One wrist motor is drawn out backward through an opening in the sheet-steel saddle over the elbow. I need the hatch that closes it, 60 a year.

Measure from the saddle's outer rear face and the underside of its roof. The opening is 150 mm wide and 151.5 high, open at the bottom. The roof is 3 mm thick and has four 4.5 mm holes, 23 and 51 mm ahead of the rear face, 58 either side of the middle. The motor ends 15 mm ahead of that face.

Two safety pads span the joint between saddle and hatch, so the outside must be flush. Their magnets land on the hatch 39 mm either side of the middle, 8.5 and 118.5 down. A 6 mm peg from each enters 2.5 mm, 49.5 either side and 118.5 down. Screws have to be reached from above. Two more pads lie over them, with their backs 12 mm above the roof; these lift off.

The magnets need steel under them, so the hatch is 3 mm S355, laser-cut and bent once.

It is an angle. The rear leaf fills the opening flush with the saddle, 148 mm wide, which leaves 1 mm each side. The top leaf runs 63 mm forward beneath the roof. Fixing it there keeps screw heads off the rear face, where the pads sit.

Four M4 threads are tapped straight into the top leaf, so there are no nuts to hold from inside. The screws drop in through the roof's holes from above, and their 2.2 mm heads lie in the 12 mm gap under the roof pads. To open it, lift off the two roof pads and the two rear pads, then take out the screws. The hatch slides off backward and the motor can follow.

The inside bend radius is 3 mm, so the outside is flat only from 6 mm down. The upper magnets, 12 mm across, reach up to 2.5 mm down: about a quarter of each one's face has no flat steel under it. That is some 6% of the four magnets that hold a pad. The leaf's inner face stays 12 mm clear of the motor. Two 6.6 mm holes take the pads' pegs with 0.6 mm of play. The free corners are rounded and the sheet is powder-coated.

CAD program (CadQuery, mm):

```python
"""Rear hatch.

Drawn from the elbow's axis, x forward and z up: the saddle's outer rear face is at x = -335, the underside of its roof at z = 441.5.
"""

import cadquery as cq

SHEET, BEND_R = 3, 3  # pad carriers
BEND = SHEET + BEND_R
SHORT_SPACER = 45
ROOF_SEAT = 396.5
PEG_HOLE = 6.6
PEG_BESIDE = 10.5
ROOF, REAR = ROOF_SEAT + SHORT_SPACER + SHEET, -335
REAR_WINDOW = 75  # REAR_WINDOW is half the width of the saddle's opening
REAR_HATCH_THREADS = [(x, y) for x in (-312, -284) for y in (-58, 58)]
PEG_Y, PEG_Z = 154 - 115 + PEG_BESIDE, 378 - 55  # the wide pads' inner lower pegs


def make_rear_hatch():
    """Hangs under the roof, flush with the rear flap"""
    half, top = REAR_WINDOW - 1, ROOF - SHEET
    return (
        cq.Workplane("XZ")
        .moveTo(REAR, 290)
        .lineTo(REAR, top - BEND)
        .tangentArcPoint((BEND, BEND))
        .lineTo(REAR + 63, top)
        .lineTo(REAR + 63, top - SHEET)
        .lineTo(REAR + BEND, top - SHEET)
        .tangentArcPoint((-BEND_R, -BEND_R))
        .lineTo(REAR + SHEET, 290)
        .close()
        .extrude(half, both=True)
        .edges("|Z and >X")
        .fillet(8)
        .edges("|X and <Z")
        .fillet(10)
        .copyWorkplane(cq.Workplane("YZ", origin=(REAR, 0, 0)))
        .pushPoints([(-PEG_Y, PEG_Z), (PEG_Y, PEG_Z)])
        .circle(PEG_HOLE / 2)
        .cutBlind(SHEET)
        .copyWorkplane(cq.Workplane("XY", origin=(0, 0, top)))
        .pushPoints(REAR_HATCH_THREADS)
        .circle(4 / 2)
        .cutBlind(-SHEET)
    )


result = make_rear_hatch()
```
